This sliding bolt locks the short leg of a padlock's shackle. Origin: body centre, y up, z forward from the base plate.

It lies in a gap from z = 1.53 to 3.08 and slides 3.5 mm to the right to open, on 2.5 mm pins at (−11.5, 0.5), (−7.7, 8) and (1.25, 5.1). The 5.6 mm leg stands at x = −11, z = 6.1. Its notch, open toward the centre, is 2 mm deep and runs from y = 14.05 to 15.95. A pull lifts the bolt with 735 N; a fixed shelf with its underside at y = 16.0 ends at x = −7.9 and should take that, not the pins. The cover is at z = 10.6.

The key turns clockwise about (0, −9.5); its 2 mm thick driving step sweeps a 6.87 mm radius. The bolt carries a blocking stump with a 2 mm square seat at (−0.5, 0.5). A fixed plate begins at x = 6.5 around y = 0. 300,000 yearly.

The leg is well forward of the sliding layer, so the bolt is a flat plate with a head bent up to it. The nose reaches x = −10: 1.8 mm inside the leg when locked, 1.7 clear when open.

The nose is 3.95 mm wide and 1.5 thick, loaded about 1.4 mm beyond the shelf: 735 × 1.4 / 1.48 mm³ ≈ 700 MPa. I therefore use C45, bent soft to an inner radius of 2.25 mm, then hardened to 48 HRC and zinc plated. Steel this hard can crack from the hydrogen that it takes up in plating, so it is baked at about 200 °C within four hours of it.

The head lies 0.1 mm under the shelf. The slots are 2.75 mm wide and leave 0.125 below the pins, so the shelf takes the pull first.

The key works in a 6 mm wide notch in the lower edge. Its horns are rounded to 2 mm, which lets the bit in if the bolt has crept a little. A waist in the right edge stays 0.4 mm from the fixed plate when open. The stump sits in a 2.05 mm square hole.

CAD program (OpenSCAD, mm):

```openscad
/* Main bolt, as it stands locked. Holds the toe, and carries the stump and the talon.
x and y are from the body's centre, z from the bolt's own back face, which lies 1.55 in front of the base plate.
The layer heights (BASE_Z to MAIN_Z) and HEAD_REACH count from the case's back, 2.6 behind the base plate's front. */

$fn = 96;
eps = 0.01;

WALL = 1;
KEY_Y = -9.5;  // the key's axis
TOE_Y = 12;
PLAY = 0.05;
END_FLOAT = 0.4;
RIVET_H = 0.6;
BASE_T = 1;
BOLT_T = 1.5;
CODE = [4.8, 6.8, 3.8, 2.8, 3.8, 5.8];  // the key's lever steps from its axis, tip first
LAYER_PLAY = END_FLOAT / (2 * len(CODE) + 3);
BASE_Z = WALL + RIVET_H;
DECK_Z = BASE_Z + BASE_T;
SECOND_Z = DECK_Z + LAYER_PLAY;
MAIN_Z = SECOND_Z + BOLT_T + LAYER_PLAY;
SHELF_Y = 16.5;
SHELF_W = 15.8;
PIN_D = 2.5;
THROW = 3.5;
STUMP_X = -0.5;
STUMP_Y = 0.5;
STUMP_MID = [STUMP_X + THROW / 2, STUMP_Y];
LEVER_PIN = [-11.5, STUMP_Y];
SPRING_PIN = [-7.7, 8];
LINK_PIN = [STUMP_MID.x, 5.1];
BOLT_BEND_R = 1.5 * BOLT_T;
// a pulled bolt floats up to the shelf before it bears on its pins
SLOT_PLAY = 0.25;
SHELF_PLAY = 0.1;
// a head's inner edge, and its nose
HEAD_X = 3.4;
NOSE_X = 10;
NOSE_R = 0.5;
HEAD_REACH = 12.4;
HEAD_Y = SHELF_Y - BASE_T / 2 - SHELF_PLAY - BOLT_T / 2;
BOLT_TOP = HEAD_Y - BOLT_T / 2 - BOLT_BEND_R;
// the notch that the key drives; its round horns let the bit in if the bolt has crept
TALON_W = 6;
TALON_TOP = -2.35;
TALON_R = 2;
BOLT_END_X = 4.5;
BOLT_CORNER_R = 1;
STUMP_H = 2;
STUMP_SEAT_R = 0.4;
KEY_T = 2;
BOLT_STEP = 6.8;

// The radius that the corners of a key's step sweep.
function swept(step) = norm([step, KEY_T / 2]);

// The main bolt's lower edge, where the key's last step leaves the talon's horn just as the throw ends.
function talon_edge() =
    KEY_Y + sqrt(pow(swept(BOLT_STEP) + TALON_R, 2) - pow(TALON_R + (THROW + TALON_W) / 2, 2)) - TALON_R;

function unit(v) = v / norm(v);

// The arc of radius r that rounds the corner p between its neighbours a and b.
function corner(a, p, b, r) =
    r == 0 ? [p] :
    let (
        u = unit(a - p),
        v = unit(b - p),
        half = acos(u * v) / 2,
        centre = p + unit(u + v) * r / sin(half),
        from = p + u * r / tan(half) - centre,
        start = atan2(from.y, from.x),
        turn = sign(cross(v, u)) * (180 - 2 * half),
        n = ceil($fn * abs(turn) / 360)
    )
    [for (i = [0:n]) centre + r * [cos(start + turn * i / n), sin(start + turn * i / n)]];

// A polygon whose points are [x, y, corner radius].
module rounded_polygon(points) {
    n = len(points);
    xy = [for (p = points) [p.x, p.y]];
    polygon([
        for (i = [0:n - 1])
            each corner(xy[(i + n - 1) % n], xy[i], xy[(i + 1) % n], points[i][2])
    ]);
}

// A flange bent forward from a plate's upper edge, with the middle of its sheet at y.
module flange(x, width, y, reach, t, r) {
    bend = [y - r - t / 2, r + t];
    steps = $fn / 4;
    translate([x, 0, 0])
        rotate([90, 0, 90])
            linear_extrude(height = width, center = true)
                polygon(concat(
                    [[y - r - t, 0]],
                    [for (i = [0:steps]) let (a = -90 + 90 * i / steps) bend + (r + t) * [cos(a), sin(a)]],
                    [[y + t / 2, reach], [y - t / 2, reach]],
                    [for (i = [0:steps]) let (a = -90 * i / steps) bend + r * [cos(a), sin(a)]],
                    [[y - r - t, t]]
                ));
}

module slot(length, d) {
    hull()
        for (x = [-1, 1] * (length - d) / 2)
            translate([x, 0]) circle(d = d);
}

// A bolt as it stands locked: a plate with a slot on each pin, and a bent head whose nose points to that side.
// The nose begins right after the bend.
module bolt(pins, side, throw, z) {
    nose = BOLT_T + BOLT_BEND_R + NOSE_R + PLAY;
    reach = HEAD_REACH - z;

    linear_extrude(height = BOLT_T)
        difference() {
            children();
            for (p = pins)
                translate([p.x + side * throw / 2, p.y])
                    slot(throw + PIN_D + SLOT_PLAY, PIN_D + SLOT_PLAY);
        }

    flange(side * (SHELF_W / 2 + HEAD_X) / 2, SHELF_W / 2 - HEAD_X, HEAD_Y, reach, BOLT_T, BOLT_BEND_R);

    translate([side * (HEAD_X + NOSE_X) / 2, HEAD_Y, (nose + reach) / 2])
        cube([NOSE_X - HEAD_X, BOLT_T, reach - nose], center = true);

    // the fillet under the nose
    translate([side * SHELF_W / 2, HEAD_Y, nose])
        mirror([side < 0 ? 1 : 0, 0, 0])
            rotate([90, 0, 0])
                linear_extrude(height = BOLT_T, center = true)
                    difference() {
                        translate([-eps, -NOSE_R]) square(NOSE_R + eps);
                        translate([NOSE_R, -NOSE_R]) circle(r = NOSE_R);
                    }
}

left = -(THROW + TALON_W) / 2;
right = (TALON_W - THROW) / 2;
edge = talon_edge();
top = TOE_Y - 0.8;

module stump_seat() {
    translate([STUMP_X, STUMP_Y])
        offset(r = STUMP_SEAT_R)
            square(STUMP_H + PLAY - 2 * STUMP_SEAT_R, center = true);
}

module plate() {
    difference() {
        rounded_polygon([
            [-SHELF_W / 2, top, BOLT_T / 2],
            [-13, top, BOLT_CORNER_R],
            [-18.2, 3.3, BOLT_CORNER_R],
            [-18.2, -2, BOLT_CORNER_R],
            [-14, edge, BOLT_CORNER_R],
            // talon
            [left, edge, TALON_R],
            [left, TALON_TOP, BOLT_T / 2],
            [right, TALON_TOP, BOLT_T / 2],
            [right, edge, TALON_R],
            // end
            [BOLT_END_X, edge, BOLT_CORNER_R],
            [BOLT_END_X, -2.5, BOLT_CORNER_R],
            [2.5, -0.8, BOLT_CORNER_R],
            [2.5, 1.4, BOLT_CORNER_R],
            [BOLT_END_X, 3.1, BOLT_CORNER_R],
            [BOLT_END_X, 8.5, BOLT_CORNER_R],
            // root of the head
            [-HEAD_X, BOLT_TOP, 0],
            [-SHELF_W / 2, BOLT_TOP, 0]
        ]);
        stump_seat();
    }
}

bolt([LEVER_PIN, SPRING_PIN, LINK_PIN], -1, THROW, MAIN_Z) plate();
```
